Where the 3.4 mm round cable leaves a model helicopter servo, a part is needed to hold it in the wall, keep out dust and stop it from bending sharply under vibration. With z = 0 on the outer end face and z outward along the cable, the notch is 5.2 mm wide and 5 mm high, runs through a 1.5 mm wall and is shared by two case pieces that close on it from above and below; behind the wall there is a space 7 mm wide and 5 mm high. Outdoor use spans -20 to +60 °C, and 20,000 are made a year.

The part must seal, grip and bend, so it is moulded in NBR rubber round a core pin.

- The neck in the wall is 5.6 x 5.4 mm, 0.2 mm a side larger than the notch. When the case closes, this squeeze seals the notch and presses the rubber on to the cable.
- The hole is 3.4 mm, the cable's own size, so the cable threads through before the squeeze comes on. The grommet is then bonded on the cable, so a pull on the cable goes to the lips and does not rest on the friction of a neck only 1.5 mm long.
- Lips at the sides, 6.8 mm over both, stand in front of and behind the wall and keep the grommet from being pulled through. The inner one is 1 mm thick and fits the 7 mm space.
- Outside, the body runs 9 mm along the cable and tapers from 6.8 x 5 mm to 5 x 5 mm with well-rounded corners. It becomes more flexible toward the tip, which spreads the cable's bend.

The part in FreeCAD (millimetres):

```python
"""Grommet."""

import math

import FreeCAD as App
import Part
from FreeCAD import Vector

CASE_WALL = 1.5
LEAD_D = 3.4
NECK_W, NECK_H, NECK_SQUEEZE = 5.2, 5, 0.2  # the notch squeezes the grommet on to the lead
GROMMET_L, GROMMET_TIP_R, GROMMET_LIP, GROMMET_FLANGE = 9, 2.2, 0.8, 1


def box(length, width, height, z):
    return Part.makeBox(length, width, height, Vector(-length / 2, -width / 2, z))


def rounded_rectangle(length, width, radius, z):
    x, y = length / 2, width / 2
    r = radius
    m = r * (1 - math.sqrt(0.5))  # from the sides to the middle of a corner's arc

    def line(x1, y1, x2, y2):
        return Part.LineSegment(Vector(x1, y1, z), Vector(x2, y2, z)).toShape()

    def arc(x1, y1, x2, y2, x3, y3):
        return Part.Arc(Vector(x1, y1, z), Vector(x2, y2, z), Vector(x3, y3, z)).toShape()

    return Part.Wire([
        line(-x + r, -y, x - r, -y),
        arc(x - r, -y, x - m, -y + m, x, -y + r),
        line(x, -y + r, x, y - r),
        arc(x, y - r, x - m, y - m, x - r, y),
        line(x - r, y, -x + r, y),
        arc(-x + r, y, -x + m, y - m, -x, y - r),
        line(-x, y - r, -x, -y + r),
        arc(-x, -y + r, -x + m, -y + m, -x + r, -y),
    ])


def grommet_skin():
    """z runs out along the lead from the case's end face; its lips stand at the sides only."""
    wide = NECK_W + 2 * GROMMET_LIP
    skin = Part.makeLoft([
        rounded_rectangle(wide, NECK_H, 1, 0),
        rounded_rectangle(NECK_H, NECK_H, GROMMET_TIP_R, GROMMET_L),
    ], True, False)
    neck = box(NECK_W + 2 * NECK_SQUEEZE, NECK_H + 2 * NECK_SQUEEZE, CASE_WALL, -CASE_WALL)
    flange = box(wide, NECK_H, GROMMET_FLANGE, -CASE_WALL - GROMMET_FLANGE)
    return skin.fuse(neck).fuse(flange).removeSplitter()


lead = Part.makeCylinder(LEAD_D / 2, 3 * GROMMET_L, Vector(0, 0, -1.5 * GROMMET_L))
grommet = grommet_skin().cut(lead)

result = grommet
Part.show(result)
```
